- Front and roof of a housing that protects the driving camera on a carrier's sloping nose.
- Datum: the deck's top level, z = 0, and the front of the camera's window, y = 0, with y to the rear.
- Nose plate: 36° slope, its face 35.4 below deck level at y = 0 and 7.8 below at y = 38.
- Casualties and loads are slid on over the nose, so nothing may rise above deck level.
- Window: 22 wide, 18 high, to be bedded against the back of the front face, centred 14 below deck level. The lens behind it is 11 across.
- Separate side and rear walls close the housing; the rear one stands at y = 38.
- Cover plates on the nose leave a gap about 60 wide at the front and 120 at the rear.
- Knocks, rain, mud. 30 a year.

A printed or moulded hood would be the first thing to break when a load is dragged over it. I make it from 2 mm S235, laser cut and bent once, so that it can be welded to the steel nose and painted with it.

The front face is 42 mm wide and 35.4 mm high, which takes it down to the slope. The roof lies level with the deck and runs back 40 mm to the rear wall. It widens from 42 to 114 mm and so follows the gap between the cover plates; a load sliding over meets no deep pocket beside the hood.

The lens hole is 13 mm, 1 mm wider all round than the lens. The window overlaps it by 2.5 mm above and below and 4.5 mm at the sides, which is the width of the glue bed.

The bend has a 2 mm inner radius. The side walls stay separate flat pieces, because their flare would otherwise need awkward folds.

The part in FreeCAD (millimetres):

```python
"""Camera hood. Its z = 0 is the deck's top level, and its y = 0 the outside of the front face, 2 ahead of the window's front.

The constants count from the carrier's own origin: there the deck's top is at z = 339, and the window's front at y = -588.
"""

import math
import FreeCAD as App
import Part
from FreeCAD import Vector

SEAT_Z = 334  # height of the nose's ridge, 5 below the deck's top
RIDGE_Y = 553
NOSE_ANGLE = 36
PLATE_T = 4
HOOD_T, HOOD_TOP_Z = 2, 339
HOOD_Y, HOOD_HALF = -590, 21
HOOD_REAR_Y, HOOD_REAR_HALF = -550, 57
LENS_Z, LENS_HOLE = 325, 13


def cos(angle):
    return math.cos(math.radians(angle))


def tan(angle):
    return math.tan(math.radians(angle))


def folded(length, height, thick, radius):
    """The section of a bent sheet, at x = 0: its outside runs along z = 0 and down y = 0, and radius is the bend's inside."""
    outer = radius + thick

    def bend(r, angle):
        return Vector(0, outer - r * cos(angle), -outer + r * cos(90 - angle))

    top, front = Vector(0, length, 0), Vector(0, 0, -height)
    inner_top, inner_front = Vector(0, length, -thick), Vector(0, thick, -height)
    edges = [
        Part.LineSegment(top, bend(outer, 90)),
        Part.Arc(bend(outer, 90), bend(outer, 45), bend(outer, 0)),
        Part.LineSegment(bend(outer, 0), front),
        Part.LineSegment(front, inner_front),
        Part.LineSegment(inner_front, bend(radius, 0)),
        Part.Arc(bend(radius, 0), bend(radius, 45), bend(radius, 90)),
        Part.LineSegment(bend(radius, 90), inner_top),
        Part.LineSegment(inner_top, top),
    ]
    return Part.Face(Part.Wire([e.toShape() for e in edges]))


def nose_plate_z(y):
    return SEAT_Z + (y + RIDGE_Y) * tan(NOSE_ANGLE) - PLATE_T / cos(NOSE_ANGLE)


HOOD_FRONT_H = HOOD_TOP_Z - nose_plate_z(HOOD_Y + HOOD_T)
HOOD_FLARE_Y = 3 * HOOD_T
HOOD_PLAN = [(HOOD_HALF, HOOD_FLARE_Y), (HOOD_REAR_HALF, HOOD_REAR_Y - HOOD_Y)]

section = folded(HOOD_FLARE_Y, HOOD_FRONT_H, HOOD_T, HOOD_T)
section.translate(Vector(-HOOD_HALF, 0, 0))
front = section.extrude(Vector(2 * HOOD_HALF, 0, 0))

corners = [Vector(x, y, 0) for x, y in HOOD_PLAN + [(-x, y) for x, y in HOOD_PLAN[::-1]]]
top = Part.Face(Part.makePolygon(corners + corners[:1])).extrude(Vector(0, 0, -HOOD_T))

hood = front.fuse(top).removeSplitter()
lens = Part.makeCylinder(LENS_HOLE / 2, HOOD_T + 2, Vector(0, -1, LENS_Z - HOOD_TOP_Z), Vector(0, 1, 0))
hood = hood.cut(lens)

result = hood
Part.show(result)
```
